- Keeps coolant off a servo motor's encoder and carries the entry of two leads.
- Datum: open joint face z = 0, rear positive; leads on the -x side.
- Fits a spigot of 66.96 mm, 5 high, with a 1.5 mm O-ring. M3 screws at (21.3, 34.7) and its quarter turns.
- The motor's own mounting screws, in 6.6 mm holes on a 100 mm circle at 45° to x and y, are reached from the rear past this part's corners.
- Inside: encoder 44 mm across to z = 32.2; a central screw head to z = 39.5; wires out to 58 mm diameter.
- Lead entry: a cap of 27 x 34 mm seats on a flat at x = -38.3, centred at z = 21.5. Four M3 screws at 9 mm each way along z and 12.5 along y, reaching 4.5 mm in.
- The leads, 6 mm thick, lie 7.2 mm above that flat. Ribs in the cap at z = 16.9 and 20.9 press on them; this part must back them, leaving 4.6 mm. Behind the ribs the wires turn inward.
- Length limit 70 mm. Knocks and tugged leads.
- 20,000 a year.

A closed drum with a flat cable pad is a natural die casting, in A380. One slide forms the pad, its ribs and its window.

The drum is 72 mm across at the foot, and inside and outside taper by 1.5°, which keeps the wall near 3 mm. The end wall's inner face is at 41.5 mm, 2 mm beyond the screw head. With a 2.5 mm end the cover is 44 mm long.

The mouth is bored to 67 mm with a lead-in that eases the O-ring in. A cross-shaped foot 6.5 mm thick takes the M3 screws outside the seal.

Two ribs stand on the pad at the cap's rib positions. Their height is 7.2 - 4.6 / 2 = 4.9 mm, so each jacket is squeezed evenly from both sides. The window behind them is 8.5 x 15.4 mm, wide enough for both leads side by side. The cap's threads are 5.3 mm deep and blind, so they let no water in.

The model, in FreeCAD:

```python
"""Encoder cover."""

import FreeCAD as App
import Part
from FreeCAD import Vector
from math import radians, sqrt, tan

CORNER_R = 0.8
FLANGE_T, HOUSING_L, PLATE_T, BRAKE_HOUSING_L, SHIELD_T, COVER_L = 10, 115, 7.5, 42.5, 10, 44
HOUSING_AT = FLANGE_T
PLATE_AT = HOUSING_AT + HOUSING_L
BRAKE_HOUSING_AT = PLATE_AT + PLATE_T
SHIELD_AT = BRAKE_HOUSING_AT + BRAKE_HOUSING_L
COVER_AT = SHIELD_AT + SHIELD_T
STOCK, DRAFT, INNER_DRAFT, CAST_R = 0.5, 1.5, 3, 0.5  # of the die castings
SEAT_DEPTH = 5.5
PITCH = {2: 0.4, 2.5: 0.45, 3: 0.5, 4: 0.7, 5: 0.8, 6: 1, 12: 1}
TAP_DRILL = {2: 1.6, 2.5: 2.05, 3: 2.5, 4: 3.3, 5: 4.2, 6: 5, 12: 11}
CLEAR = {2: 2.4, 2.5: 2.9, 3: 3.4, 4: 4.5}
MOUTH, DRILL_POINT = 0.4, 140
FOOT, FOOT_ARM, FOOT_T, FOOT_RECESS_R = 76.6, 51.4, 6.5, 8
COVER_D, COVER_EDGE_R, COVER_SCREW = 72, 1, (21.3, 34.7)
COVER_SEAT_D = 67
COVER_END_T = 2.5
PAD_W = 35
CAP_AT = 206.5
CAP_DRAFT = 2
CAP_SCREW = (9, 12.5)
PAD_THREAD = 5.3
CHANNEL_W = 15.4
WINDOW = (1.5, 10)
JAW_X = (-4.6, -0.6)
JAW_T = 2.2
JAW_W = 14
JAW_GAP = 4.6
GASKET_SET = 0.8
LEAD_H = 6.4


def pinwheel(x, y):
    return [(x, y), (-y, x), (-x, -y), (y, -x)]


def lean(height, angle=INNER_DRAFT):
    """What a diameter gains over a drafted wall."""
    return 2 * height * tan(radians(angle))


def turned(contour):
    """A solid of revolution from its diameters and heights."""
    points = [Vector(d / 2, 0, z) for d, z in contour]
    section = Part.Face(Part.makePolygon(points + [points[0]]))
    return section.revolve(Vector(0, 0, 0), Vector(0, 0, 1), 360)


def inside_of(contour):
    """What the lathe takes out of a bore whose contour starts at its mouth."""
    beyond = contour[0][1] + (2 if contour[0][1] > contour[-1][1] else -2)
    return turned([(contour[0][0], beyond), *contour, (0, contour[-1][1]), (0, beyond)])


def rounded_outline(corners, z):
    """A right-angled outline; each corner is x, y and its radius."""
    arcs = []
    for i, (x, y, r) in enumerate(corners):
        before, after = corners[i - 1], corners[(i + 1) % len(corners)]
        p = Vector(x, y, z)
        a = (Vector(before[0], before[1], z) - p).normalize()
        b = (Vector(after[0], after[1], z) - p).normalize()
        arcs.append((p + a * r, p + (a + b) * (r * (1 - sqrt(0.5))), p + b * r))
    edges = []
    for i, arc in enumerate(arcs):
        edges.append(Part.Arc(*arc).toShape())
        edges.append(Part.LineSegment(arc[2], arcs[(i + 1) % len(arcs)][0]).toShape())
    return Part.Wire(edges)


def cross_outline(width, arm, recess_r, z=0, inset=0):
    """A square with its four corners recessed to clear the motor's own mounting screws."""
    w, a = width / 2 - inset, arm / 2 - inset
    r, c = recess_r + inset, CORNER_R - inset
    return rounded_outline([(w, -a, c), (w, a, c), (a, a, r), (a, w, c), (-a, w, c), (-a, a, r),
                            (-w, a, c), (-w, -a, c), (-a, -a, r), (-a, -w, c), (a, -w, c), (a, -a, r)], z)


def drafted_block(width, length, radius, height, angle):
    """A rounded block that stands on the origin and narrows upwards."""
    wires = []
    for z in (0, height):
        inset = z * tan(radians(angle))
        x, y, r = width / 2 - inset, length / 2 - inset, radius - inset
        wires.append(rounded_outline([(x, -y, r), (x, y, r), (-x, y, r), (-x, -y, r)], z))
    return Part.makeLoft(wires, True, True)


def seat(d, face, way, depth=SEAT_DEPTH):
    """A bored seat with a shallow lead-in for the O-ring; way is +1 if it runs to the rear."""
    return [(d + 0.7, face), (d, face + way * 0.8), (d, face + way * depth)]


def drill_depth(size, thread_depth):
    return thread_depth + 1.6 * PITCH[size]


def point_length(d):
    return d / 2 / tan(radians(DRILL_POINT / 2))


def tapped_hole(size, depth, mouth=MOUTH):
    """A blind thread that runs down from the origin, with its countersink and drill point."""
    core, floor = TAP_DRILL[size], drill_depth(size, depth)
    return turned([(0, 0), (size + mouth, 0), (size, -mouth / 2), (size, -depth), (core, -depth),
                   (core, -floor), (0, -floor - point_length(core))])


COVER_SCREWS = pinwheel(*COVER_SCREW)
COVER_SEAT = [*seat(COVER_SEAT_D, 0, 1), (COVER_SEAT_D - 2, SEAT_DEPTH)]
CAP_SCREWS = [(i * CAP_SCREW[0], j * CAP_SCREW[1]) for i, j in ((-1, -1), (1, -1), (1, 1), (-1, 1))]
PAD = App.Placement(Vector(-FOOT / 2, 0, CAP_AT - COVER_AT), App.Rotation(Vector(0, 1, 0), -90))  # the cap's seat on the cover


def on_pad(shape, x=0, y=0):
    return shape.transformed((PAD * App.Placement(Vector(x, y, 0), App.Rotation())).toMatrix())


def cover_outline(z):
    """The round cover with its pad, drafted from just below the top of the foot."""
    inset = (z - FOOT_T + 1) * tan(radians(DRAFT))
    r = COVER_D / 2
    half = PAD_W / 2 + lean(COVER_L - FOOT_T, DRAFT) / 4
    end = -FOOT / 2 - 4 + inset
    x = -sqrt(r ** 2 - half ** 2)  # where the pad runs into the round

    # the draft rounds the hollow corners between pad and round
    corner = Vector(x, half, z)
    to_axis = Vector(-x / r, -half / r, 0)
    middle = (to_axis + Vector(0, -1, 0)).normalize()
    upper = [corner + way * inset for way in (Vector(0, -1, 0), middle, to_axis)]
    lower = [Vector(p.x, -p.y, p.z) for p in upper]
    end_upper, end_lower = Vector(end, half - inset, z), Vector(end, inset - half, z)
    return Part.Wire([
        Part.LineSegment(end_lower, lower[0]).toShape(),
        Part.Arc(lower[0], lower[1], lower[2]).toShape(),
        Part.Arc(lower[2], Vector(r - inset, 0, z), upper[2]).toShape(),
        Part.Arc(upper[2], upper[1], upper[0]).toShape(),
        Part.LineSegment(upper[0], end_upper).toShape(),
        Part.LineSegment(end_upper, end_lower).toShape(),
    ])


def cover_room():
    top = COVER_L - COVER_END_T
    mouth_d = COVER_SEAT_D - 0.7
    room = Part.makeCone(mouth_d / 2, (mouth_d - lean(top, DRAFT)) / 2, top + STOCK, Vector(0, 0, -STOCK))
    return room.makeFillet(1.5, [e for e in room.Edges if e.CenterOfMass.z > top - 0.01])


def cable_window(start=WINDOW[0], radius=2):
    window = drafted_block(WINDOW[1] - start, CHANNEL_W, radius, 10, INNER_DRAFT)
    window = window.rotated(Vector(0, 0, 0), Vector(1, 0, 0), 180)  # narrows into the cover
    return on_pad(window, (start + WINDOW[1]) / 2)


def grip_jaws(height, width):
    """Two ribs across both leads. Those on the cover's pad and those in the cap are drawn together by the cap's screws: the cord grip."""
    jaw = drafted_block(JAW_T, width, 0.8, height, CAP_DRAFT)
    jaw = jaw.makeFillet(CAST_R, [e for e in jaw.Edges if e.CenterOfMass.z > height - 0.01])
    return [on_pad(jaw, x) for x in JAW_X]


def inside_corners(part):
    """The sharp hollow edges of the casting: around the top of the foot and the roots of the jaws."""
    edges = []
    for edge in part.Edges:
        points = [v.Point for v in edge.Vertexes]
        on_foot = all(abs(p.z - FOOT_T) < 0.001 and abs(p.y) < PAD_W / 2 + 1 for p in points)
        at_jaws = all(abs(p.x + FOOT / 2) < 0.001 and abs(p.y) < JAW_W / 2 + 0.01
                      and p.z < PAD.Base.z + 1 for p in points)
        if on_foot or at_jaws:
            edges.append(edge)
    return edges


def cast_encoder_cover():
    cover = Part.makeLoft([cover_outline(FOOT_T - 0.5), cover_outline(COVER_L)], True, True)
    cover = cover.makeFillet(COVER_EDGE_R, [e for e in cover.Edges if e.CenterOfMass.z > COVER_L - 0.01
                                            and e.CenterOfMass.x > -FOOT / 2 - 2])
    foot = Part.makeLoft([cross_outline(FOOT + 0.4, FOOT_ARM + 0.4, FOOT_RECESS_R, z, (z + STOCK) * tan(radians(DRAFT)))
                          for z in (0, FOOT_T)], True, True)
    cover = cover.fuse(foot).removeSplitter()
    cover = cover.cut(Part.makeBox(20, 100, 100, Vector(-FOOT / 2 - 20, -50, -20)))
    cover = cover.cut(cable_window())
    cover = cover.cut(cover_room())
    cover = cover.fuse(grip_jaws(GASKET_SET + LEAD_H - JAW_GAP / 2, JAW_W)).removeSplitter().Solids[0]
    return cover.makeFillet(CAST_R, inside_corners(cover))


cover = cast_encoder_cover()
cover = cover.cut(inside_of(COVER_SEAT))
for x, y in COVER_SCREWS:
    cover = cover.cut(Part.makeCylinder(CLEAR[3] / 2, FOOT_T + 2, Vector(x, y, -1)))
for x, y in CAP_SCREWS:
    cover = cover.cut(on_pad(tapped_hole(3, PAD_THREAD), x, y))

result = cover
Part.show(result)
```
